This door closes half of an opening in the side of a cake cutter, and lets staff watch the blades. A partner door closes the other half.

Datum: the hinge pin, at mid-height. The post's face is at x = −1 and the partner's edge at x = 450.5. The opening is 800 mm high. Two hinges take M5 screws at x = 15, y = ±211 and ±245.

A clear pane, 510 × 240 mm with round ends, sits behind the door. Its M4 screws are at x = 224.25 ± 108, y = ±130, and at x = 224.25, y = ±243.

The partner's latch swings 15.2 mm behind the outer face and must find this door's edge just in front of it. A lock holds one free corner with 500 N, by a 3 mm plate of magnetic stainless steel that is welded between the flanges there. Daily wiping; 40 a year.

I fold the door as a shallow pan from 2 mm 304. The four flanges stiffen a large flat sheet and turn the cut edges away from hands. They are 15 mm deep, which puts their edge 0.2 mm in front of the partner's latch. They stop 4 mm short of each corner, so all four sides can be folded.

The face is 446.5 × 795 mm. That leaves 2 mm at the post, 3 mm at the partner and 2.5 mm above and below.

The window is 470 × 200 mm with full round ends, so the pane laps it by 20 mm all round and there are no corners to collect dirt. Six 4.5 mm holes hold the pane and four 5.5 mm holes the hinges. Everything flat is laser-cut in one go.

The part in FreeCAD (millimetres):

```python
"""Short door. Its origin is the middle of the outer face, with the hinge pin at x = -224.25; z points into the machine."""

import math

import FreeCAD as App
import Part
from FreeCAD import Vector

SIDES = (-1, 1)  # left and right, or below and above
CLEAR = {3: 3.4, 4: 4.5, 5: 5.5, 6: 6.6, 8: 9, 10: 11, 12: 13.5, 16: 17}  # clearance holes


def grid(w, h, x=0, y=0):
    """The corners of a rectangle."""
    return [(x + i * w / 2, y + j * h / 2) for i in SIDES for j in SIDES]


def column(h, x=0, y=0):
    """Two points one above the other."""
    return [(x, y + j * h / 2) for j in SIDES]


LENGTH = 2200
TUBE = 50
IN_X = LENGTH / 2 - TUBE
MID_X = -125
BAYS = {"Short": (-IN_X, MID_X - TUBE / 2), "Long": (MID_X + TUBE / 2, IN_X)}
SHEET_T = 2
DOOR_H = 795
DOOR_DEPTH = 15
DOOR_GAP = 2
DOOR_SPLIT = 3
DOOR_W = {bay: (x1 - x0 - 2 * DOOR_GAP - DOOR_SPLIT) / 2 for bay, (x0, x1) in BAYS.items()}
HINGE_SPAN = {"Short": 456, "Long": 600}
HINGE_HOLE = 15
HINGE_PITCH = 34
WINDOW = (200, 470)
PANE_SCREWS = grid(216, 260) + column(486)
LATCH_IN = 48
LATCH_SPINDLE = 45
LATCH_SCREWS = (-50, 5)


def drill(shape, points, d):
    """Through holes along z."""
    return shape.cut([Part.makeCylinder(d / 2, DOOR_DEPTH + 2, Vector(x, y, -1)) for x, y in points])


def channel(width, depth, t, across):
    """A sheet folded to a U, outside sizes, with an inside radius of one thickness."""
    a = width / 2
    b = a - 2 * t  # where the bends begin

    def point(u, z):
        return across * u + Vector(0, 0, z)

    def line(p, q):
        return Part.LineSegment(point(*p), point(*q)).toShape()

    def bend(p, q, side, r):
        k = r * math.sqrt(0.5)
        return Part.Arc(point(*p), point(side * (b + k), 2 * t - k), point(*q)).toShape()

    section = Part.Wire([
        line((-a, depth), (-a, 2 * t)),
        bend((-a, 2 * t), (-b, 0), -1, 2 * t),
        line((-b, 0), (b, 0)),
        bend((b, 0), (a, 2 * t), 1, 2 * t),
        line((a, 2 * t), (a, depth)),
        line((a, depth), (a - t, depth)),
        line((a - t, depth), (a - t, 2 * t)),
        bend((a - t, 2 * t), (b, t), 1, t),
        line((b, t), (-b, t)),
        bend((-b, t), (t - a, 2 * t), -1, t),
        line((t - a, 2 * t), (t - a, depth)),
        line((t - a, depth), (-a, depth)),
    ])
    return Part.Face(section)


def pan(w, h, depth):
    """A sheet with four flanges; its face lies on z = 0."""
    x = w / 2 - 2 * SHEET_T
    y = h / 2 - 2 * SHEET_T
    sides = channel(w, depth, SHEET_T, Vector(1, 0, 0))
    sides = sides.translated(Vector(0, -y, 0)).extrude(Vector(0, 2 * y, 0))
    ends = channel(h, depth, SHEET_T, Vector(0, 1, 0))
    ends = ends.translated(Vector(-x, 0, 0)).extrude(Vector(2 * x, 0, 0))
    return sides.fuse(ends).removeSplitter()


def slot(w, h, t):
    """A plate with round ends, upright, on z = 0."""
    r = w / 2
    y = h / 2 - r
    outline = Part.Wire([
        Part.LineSegment(Vector(r, -y, 0), Vector(r, y, 0)).toShape(),
        Part.Arc(Vector(r, y, 0), Vector(0, y + r, 0), Vector(-r, y, 0)).toShape(),
        Part.LineSegment(Vector(-r, y, 0), Vector(-r, -y, 0)).toShape(),
        Part.Arc(Vector(-r, -y, 0), Vector(0, -y - r, 0), Vector(r, -y, 0)).toShape(),
    ])
    return Part.Face(outline).extrude(Vector(0, 0, t))


def door_hinges(bay):
    """The hinge pins, on a door whose hinged edge is at -x."""
    return column(HINGE_SPAN[bay], -DOOR_W[bay] / 2 - DOOR_GAP / 2)


def latch_x(bay):
    return DOOR_W[bay] / 2 - LATCH_IN


bay = "Short"
latch = False

door = pan(DOOR_W[bay], DOOR_H, DOOR_DEPTH)
door = door.cut(slot(WINDOW[0], WINDOW[1], SHEET_T))
door = drill(door, PANE_SCREWS, CLEAR[4])
door = drill(door, [p for x, y in door_hinges(bay) for p in column(HINGE_PITCH, x + HINGE_HOLE, y)], CLEAR[5])
if latch:
    door = drill(door, [(latch_x(bay), LATCH_SPINDLE)], 20)
    door = drill(door, [(latch_x(bay), y) for y in LATCH_SCREWS], CLEAR[4])

result = door
Part.show(result)
```
